Two joints of a robot arm are driven by servo motors through HTD 5M belts, 15 mm wide. This wheel sits on the motor's shaft and must drive a 40-tooth wheel at four fifths of the motor's speed. The shaft is 19 mm in diameter and 35 long, with a 6 mm key, 28 long, that starts 4 mm from the motor's face. The belt's middle runs 16 mm from that face on one motor and 21 mm on the other, and the same wheel has to suit both. Each 40-tooth wheel has one rim: on the first drive at the belt's edge nearer the motor, on the second at the farther edge. Until it is screwed down, each motor slides toward that wheel to slacken the belt. Torque peaks at 5.6 N m and reverses all day, at up to 5,000 rpm. It must come off with hand tools. 1,600 are needed a year.

Four fifths of 40 gives 32 teeth, 49.8 mm over the tips. The peak belt pull is 5.6 / 0.0255 = 220 N, light enough for 6061. It is turned from bar, then the teeth are milled and the keyway broached.

The toothed part is 17 mm wide, 1 mm more than the belt on each side. One rim of 54 mm guides one edge of the belt, and the 40-tooth wheel's rim the other; this wheel's other side is open.

A hub of 40 by 7.5 mm stands beside the rim, which makes the wheel 26 mm long. Turned hub outward it covers 7.5 to 33.5 mm of the first shaft, and hub inward 3.5 to 29.5 mm of the second. Either way its rim lies opposite the 40-tooth wheel's. On the second the belt slips on from the open side. On the first that side is only 7.5 mm from the motor's face, so the belt is walked over the rim while the motor is loose and slid in.

Torque goes through the key at under 15 MPa. Two M5 set screws a quarter turn apart hold the wheel endwise, one on the key and one on the shaft. The hub leaves 7.9 mm of metal over the keyway for the first.

The part in CadQuery (millimetres):

```python
"""Pulley 32-5M. z = 0 is the middle of the belt; rim and hub lie at -z.

The motor's face is at z = 16 where the hub is outward, and at z = -21 where it is inward.
"""

import math
import cadquery as cq

EDGE = 0.4  # chamfers on turned pieces
pitch, cord, groove, depth, flank, tip = 5, 0.57, 3.2, 2.2, 6, 0.48  # HTD 5M tooth
count, belt, bore, hub = 32, 15, 19, (40, 7.5)
key_width, set_screw = 6, 5
PULLEY_RIM, RIM_HEIGHT, BELT_PLAY, TIP_STOCK = 1.5, 2, 1, 0.15

tip_radius = count * pitch / math.tau - cord
half = belt / 2 + BELT_PLAY
rim_end = -half - PULLEY_RIM
hub_end = rim_end - hub[1]
hub_middle = hub_end + hub[1] / 2
key_floor = bore / 2 - 0.6 * key_width
keyway_floor = key_floor + key_width + 0.2


def polar(radius, degrees):
    return cq.Vector(radius * math.cos(math.radians(degrees)), radius * math.sin(math.radians(degrees)))


def groove_points():
    """Each groove has a rounded tip, a leaning flank and a round root, and the same again."""
    root, along = cq.Vector(tip_radius - depth + groove / 2, 0), polar(1, flank)
    foot = root + polar(groove / 2 + tip, flank + 90)
    reach = foot.dot(along)
    corner = foot + along * (math.sqrt(reach**2 - foot.Length**2 + (tip_radius - tip) ** 2) - reach)
    start, end = flank - 90, 180 / count
    side = [root + polar(groove / 2, flank + 90)]
    side += [corner + polar(tip, angle) for angle in (start, (start + end) / 2, end)]
    mirrored = [cq.Vector(p.x, -p.y) for p in reversed(side)]
    return mirrored + [cq.Vector(root.x - groove / 2, 0)] + side


# A turned contour (radius, z), every open edge chamfered
hub_radius, bore_radius = hub[0] / 2, bore / 2
rim_radius = round(tip_radius + RIM_HEIGHT)
stock_radius = round(2 * (tip_radius + TIP_STOCK), 1) / 2
half_section = [
    (hub_radius - EDGE, hub_end),
    (hub_radius, hub_end + EDGE),
    (hub_radius, rim_end),
    (rim_radius - EDGE, rim_end),
    (rim_radius, rim_end + EDGE),
    (rim_radius, -half - EDGE),
    (rim_radius - EDGE, -half),
    (stock_radius, -half),
    (stock_radius, half - EDGE),
    (stock_radius - EDGE, half),
    (bore_radius + EDGE, half),
    (bore_radius, half - EDGE),
    (bore_radius, hub_end + EDGE),
    (bore_radius + EDGE, hub_end),
]
wheel = cq.Workplane("XZ").polyline(half_section).close().revolve(360, (0, 0, 0), (0, 1, 0))

# The room round the teeth
teeth = cq.Workplane("XY").circle(tip_radius + 1)
for k in range(count):
    p = [polar(v.Length, 360 * k / count + math.degrees(math.atan2(v.y, v.x))).toTuple()[:2] for v in groove_points()]
    teeth = teeth.lineTo(*p[0]) if k else teeth.moveTo(*p[0])
    teeth = (
        teeth.threePointArc(p[1], p[2])
        .lineTo(*p[3])
        .threePointArc(p[4], p[5])
        .lineTo(*p[6])
        .threePointArc(p[7], p[8])
    )
wheel = wheel.cut(teeth.close().extrude(half, both=True))

keyway = cq.Workplane("XY").box(keyway_floor, key_width, half - hub_end, centered=(False, True, False))
wheel = wheel.cut(keyway.translate((0, 0, hub_end)))

# Set screws, towards +x and -y
for plane in ("YZ", "XZ"):
    hole = cq.Workplane(plane, origin=(0, 0, hub_middle)).circle(set_screw / 2).extrude(hub_radius + 0.5)
    wheel = wheel.cut(hole)

result = wheel
```
